- Holds the upper end of a vertical turning shaft on a lifting arm.
- Datum: shaft axis, top face of the arm.
- The arm is 40 mm wide and ends 20 mm beyond the axis. It has a 20 mm hole on the axis and four M3 threads on a 28 mm square.
- The shaft runs in a preloaded back-to-back pair of 7001 bearings: 12 x 28 mm, 16 mm high together.
- A 3 mm steel plate above, with a 23 mm bore and the same four holes, must clamp the outer rings.
- A guide lower down fixes the shaft's line, which may be 0.5 mm off the arm's pattern. The housing must follow it at assembly and then stay put.
- Loads: 60 N down from tool and shaft; up to 335 N upward if the tool strikes something.
- Needed: 300 a year.

Two things shape this block: a true bearing seat, and freedom to find the shaft. It is milled from 6061, 40 x 40 x 18 mm, to match the arm.

The seat is bored to 27.99 mm, a light press fit, and 15.7 mm deep. The 16 mm bearing pair therefore stands 0.3 mm proud, and the plate above clamps the rings and not the housing. Below the seat a 24 mm bore leaves a shoulder 2.3 mm thick, which carries the 60 N down. An upward blow goes into the clamping plate. A 0.5 mm chamfer leads the rings in.

Four plain 4.2 mm holes take the M3 screws from the plate to the arm. They let the housing shift 0.6 mm any way, more than the 0.5 mm asked, before the screws fix it by friction. Between hole and seat 3.7 mm of metal remains.

The part in OpenSCAD (millimetres):

```openscad
// Quill housing.

$fn = 96;
eps = 0.01;

// bearing rings are light press fits (k5, M6); a pair stands proud of its seat, so that the retainer clamps it
RING_FIT = 0.01;
RING_NIP = 0.3;
LEAD_IN = 0.5;
ARM_W = 40;
HOUSING_T = 18;
HOUSING_HOLE = 4.2;  // the quill housing floats 0.6 on its screws until they are tightened
RETAINER_PITCH = 28;
B7001 = [12, 28, 8];  // bore, outside, width
CORNER_R = 4;

// The chamfer at the top of a bearing seat.
module lead_in(d) {
    translate([0, 0, -LEAD_IN])
        cylinder(h = LEAD_IN + eps, r1 = d / 2, r2 = d / 2 + LEAD_IN + eps);
}

// The seat of a matched pair of bearings, with a shoulder under the outer rings.
// Its mouth is at the origin and it goes down.
module pair_seat(size, thick) {
    outside = size[1];
    depth = 2 * size[2] - RING_NIP;

    translate([0, 0, -thick - eps])
        cylinder(h = thick + 2 * eps, d = outside - 4);
    translate([0, 0, -depth])
        cylinder(h = depth + eps, d = outside - RING_FIT);
    lead_in(outside - RING_FIT);
}

// centred by the spline shaft at the foot of the stroke, and then screwed down on the arm
module housing() {
    difference() {
        linear_extrude(HOUSING_T)
            offset(r = CORNER_R)
                square(ARM_W - 2 * CORNER_R, center = true);

        translate([0, 0, HOUSING_T])
            pair_seat(B7001, HOUSING_T);

        for (x = [-1, 1], y = [-1, 1])
            translate([x * RETAINER_PITCH / 2, y * RETAINER_PITCH / 2, -eps])
                cylinder(h = HOUSING_T + 2 * eps, d = HOUSING_HOLE);
    }
}

housing();
```
